Behind the sensors at the nose of a delivery cart, a wall has to close off the bay with the batteries and electrics. Heights are from the floor, widths from the centreline.

- It is held on the rear of two upright 30 mm tubes at ±260 mm, by M4 screws at 218 and 282 mm.
- Side members leave ±276 mm of width. A tube above has its underside at 314 mm.
- Below, it should overlap a cross tube whose top is at 148 mm, so that no gap shows.
- A scanner's 6 mm cable passes at the centre, 160 mm high. A camera's cable passes 150 mm to the left at 291 mm, with its USB plug on. Neither may chafe.
- It carries no load, but is seen, and wiped with disinfectant.
- 20 a year; the cart should be light.

With no load to carry, this is a flat sheet. I take 1.5 mm 5052 aluminium: at 548 × 172 mm it weighs about 0.4 kg. White powder coating protects it and suits a visible face.

The outline follows the neighbours. At ±274 mm it stays 2 mm inside the side members. The top, at 312 mm, is 2 mm under the tube, and the foot at 140 mm reaches 8 mm below the top of the cross tube and hides the gap.

Four 4.5 mm holes take the M4 screws with a little play for the welded frame. The scanner's cable gets a 16 mm hole and the camera's a 25 mm one; both are sized for rubber grommets, and the larger grommet's 19 mm bore lets a USB plug through. Everything is cut in one laser pass with no bends. The corners have a 6 mm radius.

The part in FreeCAD (millimetres):

```python
"""Bulkhead, drawn flat as seen from the cart's front: x runs from the centreline, y is the height from the floor, and z = 0 is the rear face."""

import FreeCAD as App
import Part
from FreeCAD import Vector

TOP_X = 260
LEG_SCREW_ZS = (218, 282)  # heights of the M4 screws
CLEAR = {2.5: 2.9, 3: 3.4, 4: 4.5, 5: 5.5, 6: 6.6, 8: 9}  # clearance holes by thread
SKIN_T = 1.5
PANEL_R = 6
WALL_HALF, BULKHEAD_FOOT, BULKHEAD_TOP = 274, 140, 312
SCANNER_CABLE_Z = 160
SMALL_GROMMET = (16, 12, 21, 2)
CAMERA_GROMMET = (25, 19, 30, 2)
CAMERA_WAY = (-150, 291)  # in the bulkhead
SIDES = (-1, 1)


def holes(points, d, t):
    """Holes through the panel in hand."""
    return [Part.makeCylinder(d / 2, t + 2, Vector(x, y, -1)) for x, y in points]


LEG_SCREWS = [(s * TOP_X, z) for s in SIDES for z in LEG_SCREW_ZS]


def panel(half, foot, top, t, *patterns):
    part = Part.makeBox(2 * half, top - foot, t, Vector(-half, foot, 0))
    corners = [e for e in part.Edges if e.BoundBox.ZLength > t / 2]
    part = part.makeFillet(PANEL_R, corners)
    for points, d in patterns:
        part = part.cut(holes(points, d, t))
    return part


result = panel(WALL_HALF, BULKHEAD_FOOT, BULKHEAD_TOP, SKIN_T, (LEG_SCREWS, CLEAR[4]), ([(0, SCANNER_CABLE_Z)], SMALL_GROMMET[0]), ([CAMERA_WAY], CAMERA_GROMMET[0]))
Part.show(result)
```
